In the sample port of a titration cell, a silicone septum 9.5 mm across and 3 mm thick is pierced again and again by a 0.8 mm needle and has to be changed by hand. The cap that presses it down, one per instrument and 300 a year, screws into a plug with a 17 mm collar; from the collar's face, the datum, the plug has an M12x1 thread 6.8 mm deep and a chamber with its floor at 8.4 mm. The septum needs a squeeze of about a fifth, no more however hard the cap is turned, and methanol and iodine wet the parts.

PTFE stands iodine and methanol, and its thread turns freely without grease. The cap is turned: spigot, thread and needle hole in one chucking, so that the hole runs true to the thread.

The squeeze is set by length and not by feel. The spigot is 6 mm long, and the head then seats on the collar. That leaves 8.4 − 6 = 2.4 mm for a 3 mm septum, which is 20%.

A relief 1.5 mm wide under the head lets the thread run out, so the head can seat flat. The spigot's tip has a 0.9 mm chamfer that finds the thread.

The head is 17 mm across, like the collar, and 5 mm high, with a rounded edge for the fingers. The hole is 2 mm, loose for the needle but narrow enough to aim it, and its mouth is chamfered to catch the tip.

The part in build123d (millimetres):

```python
"""Septum cap. Screws into the plug until its head seats, which squeezes the septum by 20%; z = 0 under the head."""

from build123d import *

SPIGOT_D = 12
SPIGOT_L = 6
SPIGOT_RELIEF = 1.5
NEEDLE_GUIDE = 2  # hole for the 0.8 needle
SEPTUM_CAP_D, SEPTUM_CAP_H = 17, 5


def half_section(*corners):
    """Half section of a round piece: (radius, height), and a third number where the corner is rounded."""
    with BuildSketch(Plane.XZ) as section:
        with BuildLine():
            Polyline(*[c[:2] for c in corners], close=True)
        make_face()
        for r, z, radius in (c for c in corners if len(c) == 3):
            fillet(section.vertices().sort_by_distance((r, z, 0))[0], radius)
    return section.sketch


spigot, root, rim, guide = SPIGOT_D / 2, SPIGOT_D / 2 - 0.75, SEPTUM_CAP_D / 2, NEEDLE_GUIDE / 2
with BuildPart() as cap:
    revolve(half_section((guide, -SPIGOT_L), (spigot - 0.9, -SPIGOT_L), (spigot, 0.9 - SPIGOT_L), (spigot, -SPIGOT_RELIEF), (root, -SPIGOT_RELIEF), (root, 0),
                         (rim, 0), (rim, SEPTUM_CAP_H, 1), (guide + 0.4, SEPTUM_CAP_H), (guide, SEPTUM_CAP_H - 0.4)), Axis.Z)

result = cap.part
```
